Four conductors bring 400 V from a transformer's link bars to its distribution board: three phases to the main breaker, and the neutral to its bar. One shape should serve all four, the neutral's being turned upside down.

Datum is the upright M10 bolt in a link bar's end, on the face where the riser lies. The breaker's terminal faces forward, 314 mm ahead, with a level M10 screw 659 above datum. The neutral bar's rear face is 319 ahead, with its bolt 659 below datum. Steel rails, 264 to 289 ahead, stand in the direct way. The conductor must go round their far edges, 679 above datum for the phases and 689 below for the neutral, with 8 or more of air.

Link bars are 30 wide and 80 apart. Current is 58 A; a short circuit gives 1.3 kA, peaking at 3.3 at most. Dry bay, -45 to +40 °C. 600 a year.

The terminals lie in front of a rail and the link bars behind it, so the bar goes up at the back, crosses over the rail and comes down to its screw. Three right-angle bends do that in one piece, with joints only at the ends.

It is round-edged 30 x 5 mm bar, as wide as the link bars. The 5 also makes the upside-down copy fit: its rear face lies 314 ahead and its front face 319, where the neutral bar begins.

The crossing passes the phase rail with 27 of air and the neutral's with 17. Neighbouring bars are 50 apart.

At 58 / 150 = 0.4 A/mm² the bar stays cool. A short circuit gives 0.2 x 0.866 x 3.25² / 0.08 = 23 N/m. Even on a straight span of 1070 that is 0.023 x 1070² / 8 / 750 = 4.4 MPa. Soft 1350 is therefore enough, and it bends easily to a 10 inside radius. Both ends have an 11 hole for M10, and the bar is tinned.

The part in build123d (millimetres):

```python
"""LV riser, drawn as for a phase. The origin is on the link bar's bolt axis, 2.5 below the datum face, in the middle of the link bar's thickness."""

from functools import cache
from build123d import *

BASE_H = 60
RAIL_H = 80
BAR_W, BAR_T, EDGE_R, BAR_HOLE, BAR_END = 30, 5, 1.2, 11, 15  # bar end 30
BAR_BEND = 2.5
SKID_H = 40
TANK_Z = BASE_H + RAIL_H + SKID_H
TANK_H = 680
GASKET_STOP = 4
COVER_T = 6
BUSH_SEAT = 3
COVER_Z = TANK_H + GASKET_STOP
COVER_TOP = COVER_Z + COVER_T
LV_BUSH_H = 60
STEM_D = 12
STEM_CAP_H = 12
DEVICE_X = 1304
TERMINAL_H = 25
MAIN_Z = 1560
MAIN_TERMINALS = 120
LV_LAP_X, LV_RISE_X, LV_OVER_Z = 1015, 1080, 1670
HEX = {5: (8, 3.5, 4.7), 6: (10, 4, 5.2), 8: (13, 5.3, 6.8), 10: (16, 6.4, 8.4), 12: (18, 7.5, 10.8), 16: (24, 10, 14.8), 20: (30, 12.5, 10)}  # flats, head, nut
THROUGH = 4000
STEM_STACK = BUSH_SEAT + STEM_CAP_H + HEX[STEM_D][2]
LV_BAR_Z = TANK_Z + COVER_TOP + LV_BUSH_H + STEM_STACK + BAR_T / 2
MAIN_IN_Z = MAIN_Z + MAIN_TERMINALS / 2
TERMINAL_X = DEVICE_X + TERMINAL_H


def drill(plane, d, spots, depth=None):
    """Holes square to the plane: through all, or to a depth along its normal."""
    with BuildSketch(plane) as holes:
        with Locations(*spots):
            Circle(d / 2)
    extrude(holes.sketch, amount=depth or THROUGH, both=not depth, mode=Mode.SUBTRACT)


def bar(plane, line, w=BAR_W, t=BAR_T, bend=BAR_BEND):
    """Round-edged bar, bent the flat way along a middle line."""
    with BuildLine(plane, mode=Mode.PRIVATE) as middle:
        FilletPolyline(*line, radius=bend * t) if len(line) > 2 else Line(*line)
    start, ahead = (plane.from_local_coords(p) for p in line[:2])
    with BuildSketch(Plane(start, x_dir=plane.z_dir, z_dir=ahead - start)) as section:
        RectangleRounded(w, t, EDGE_R)
    sweep(section.sketch, middle.wire())


RISER_FRONT, RISER_OVER, RISER_HOLE = TERMINAL_X + BAR_T / 2 - LV_LAP_X, LV_OVER_Z - LV_BAR_Z, MAIN_IN_Z - LV_BAR_Z
LV_RISER_LINE = [(-BAR_END, BAR_T), (LV_RISE_X - LV_LAP_X, BAR_T), (LV_RISE_X - LV_LAP_X, RISER_OVER), (RISER_FRONT, RISER_OVER), (RISER_FRONT, RISER_HOLE - BAR_END)]


@cache
def make_lv_riser():
    with BuildPart() as part:
        bar(Plane.XZ, LV_RISER_LINE)
        drill(Plane.XY, BAR_HOLE, [(0, 0)])
        drill(Plane.YZ.offset(RISER_FRONT - BAR_T), BAR_HOLE, [(0, RISER_HOLE)], 2 * BAR_T)
    return part.part


result = make_lv_riser()
```
